- Lower half of a drone's slide-in battery case, handled by the owner at every change.
- Datum, in mm: z 0 at the joint with the lid, y rearward along the craft.
- Lid: same outline; three 1.4 x 5 screws from below at (±9.3, 4.5) and (0, 66.5).
- Cell: 25 wide, 9 high, y 10.8 to 60.8, on a 1 mm tape pad.
- Socket: 8 wide, 5 high, 6 long, centred on the joint, mouth at y −1.2. Its flange, 10 wide, 7 high and 1 thick, lies at y −0.05 to 0.95. Plugging in pushes it rearward, unplugging pulls it forward.
- Craft's bay: floor at z −6.85, rails 28.5 apart, stops at y −1.3. The tail's outer face is at y 62.5.
- The lid's latch is pressed from above by a thumb just behind the tail; about 4 N frees it. A finger below must then draw the pack.

Half of the pinch falls to this part. It therefore runs on 11 mm beyond the tail, to y 73.5, and has a lip 18 mm wide and 1.5 mm deep underneath, so the finger that squeezes against the thumb also pulls.

It is an open tray, moulded in ABS with 1 mm walls. At 28.4 mm wide it slides between the rails and leaves 0.5 to 0.7 mm on each side of the cell. The front corners taper by 1.5 mm over 2.5 mm, to find the rails without aiming. The mould's gate is at the grip's end, so no mark rubs on the rails.

The front wall holds the socket by its flange when the pack is drawn. A rib behind the socket takes the push of plugging in, and a second one behind the cell stops it from sliding when the pack is dropped. Three screw tubes stand clear of the cell. Their mouths take the lid's bosses, which line up the two halves, and the screw heads sink below the sliding face.

CAD program (CadQuery, mm):

```python
"""Battery shell."""

import math
import cadquery as cq

WALL = 1.0
DRAFT = 2
RIB_DRAFT = 0.6
TAIL = (16.6, 62.5)
SMALL_SCREW = (1.4, 5)
SCREW_PLAY = 0.3
SCREW_FLOOR = 1.1
SMALL_SINK_D = 3.1
SMALL_BOSS_D = 3.3
REGISTER = 0.8
BARREL_R = 7.5
CELL = (25, 50, 9)
PACK_HALF = 14.2
PACK_HEIGHT = 13.7
PACK_FRONT = -1.2
PACK_NOSE, PACK_GRIP, GRIP_LIP = (1.5, 2.5), 11, (9, 1.5)  # lead-in: across, along; what stands out of the tail; lip: half width, height
PACK_REAR = TAIL[1] + PACK_GRIP
PACK_SCREWS = [(-9.3, 4.5), (9.3, 4.5), (0, 66.5)]
CELL_Y = 35.8
POWER_BLOCK = (8, 6, 5)


def tan(degrees):
    return math.tan(math.radians(degrees))


def both_sides(half):
    """An outline that is symmetric about the y axis, from its +x half."""
    return [*half, *((-x, y) for x, y in reversed(half))]


def oblong(x0, x1, y0, y1):
    return [(x0, y0), (x1, y0), (x1, y1), (x0, y1)]


def inset(outline, by):
    """An anticlockwise outline moved inward, its corners kept sharp."""
    moved = []
    for a, b, c in zip([outline[-1], *outline], outline, [*outline[1:], outline[0]]):
        m, n = (cq.Vector(p[1] - q[1], q[0] - p[0]).normalized() for p, q in ((a, b), (b, c)))
        corner = cq.Vector(*b) + (m + n) * (by / (1 + m.dot(n)))
        moved.append((corner.x, corner.y))
    return moved


def facet(*corners):
    return cq.Face.makeFromWires(cq.Wire.makePolygon(corners, close=True))


def prism(outline, *levels):
    """An outline lofted through levels (z, inset), with plane walls."""
    rims = [[(x, y, z) for x, y in inset(outline, by)] for z, by in levels]
    walls = [facet(a[k - 1], a[k], b[k], b[k - 1]) for a, b in zip(rims, rims[1:]) for k in range(len(outline))]
    skin = cq.Shell.makeShell([facet(*rims[0]), *walls, facet(*rims[-1])])
    return cq.Workplane(obj=cq.Solid.makeSolid(skin))


def post(d, z0, z1, x=0, y=0, draft=RIB_DRAFT):
    """A round boss or core pin, d across at its tip z1, that widens toward its root z0."""
    root = d / 2 + abs(z1 - z0) * tan(draft)
    return (
        cq.Workplane("XZ", origin=(x, y, 0))
        .polyline([(0, z0), (root, z0), (d / 2, z1), (0, z1)])
        .close()
        .revolve(360, (0, 0), (0, 1))
    )


def rib(x0, x1, y0, y1, z0, z1, draft=RIB_DRAFT):
    """A rib or steel blade with this plan at its tip z1, that widens toward its root z0."""
    return prism(oblong(x0, x1, y0, y1), (z1, 0), (z0, -abs(z1 - z0) * tan(draft)))


def shell_levels(depth, chamfer_size, by):
    """Levels of a half shell from the seam down to its flat face, with a chamfered edge; by: depth under the skin."""
    knee = depth - chamfer_size - 0.41 * by
    lean = by + knee * tan(DRAFT)
    return (0, by), (-knee, lean), (by - depth, lean + chamfer_size - 0.59 * by)


def case_sink(x, y):
    return post(SMALL_SINK_D, -BARREL_R - 1, -REGISTER - SCREW_FLOOR, x, y)


def case_tube(x, y, floor):
    return post(SMALL_SINK_D + 2 * WALL + 0.2, floor, 0, x, y)


def case_screw_way(x, y):
    """Sink, clearance hole and the seat of the other half's boss."""
    return [case_sink(x, y), post(SMALL_SCREW[0] + SCREW_PLAY, -REGISTER - 2, 1, x, y, 0), post(SMALL_BOSS_D + 0.1, 1, -REGISTER, x, y, 6)]


def pack_form(by):
    """The lower half, by under its skin."""
    half = [(PACK_HALF - PACK_NOSE[0], PACK_FRONT), (PACK_HALF, PACK_FRONT + PACK_NOSE[1]), (PACK_HALF, PACK_REAR)]
    return prism(both_sides(half), *shell_levels(PACK_HEIGHT / 2, 0.7, by))


def pack_window():
    half = POWER_BLOCK[0] / 2
    return rib(-half, half, PACK_FRONT - 1, PACK_FRONT + 2, 0, -POWER_BLOCK[2] / 2)


def pack_ribs():
    """One takes the socket's thrust, the other stops the cell."""
    return [rib(-POWER_BLOCK[0] / 2, POWER_BLOCK[0] / 2, y, y + WALL, (WALL - PACK_HEIGHT) / 2, -1.4)
            for y in (PACK_FRONT + POWER_BLOCK[1] + 0.1, CELL_Y + CELL[1] / 2 + 0.6)]


floor = (WALL - PACK_HEIGHT) / 2
shell = (
    pack_form(0)
    .union(rib(-GRIP_LIP[0], GRIP_LIP[0], PACK_REAR - 2.3, PACK_REAR - 1.1, floor, -PACK_HEIGHT / 2 - GRIP_LIP[1], DRAFT))  # the finger's lip
    .cut(pack_form(WALL))
    .cut(pack_window())
)
for part in [*pack_ribs(), *(case_tube(x, y, floor) for x, y in PACK_SCREWS)]:
    shell = shell.union(part)
for x, y in PACK_SCREWS:
    for way in case_screw_way(x, y):
        shell = shell.cut(way)

result = shell
```
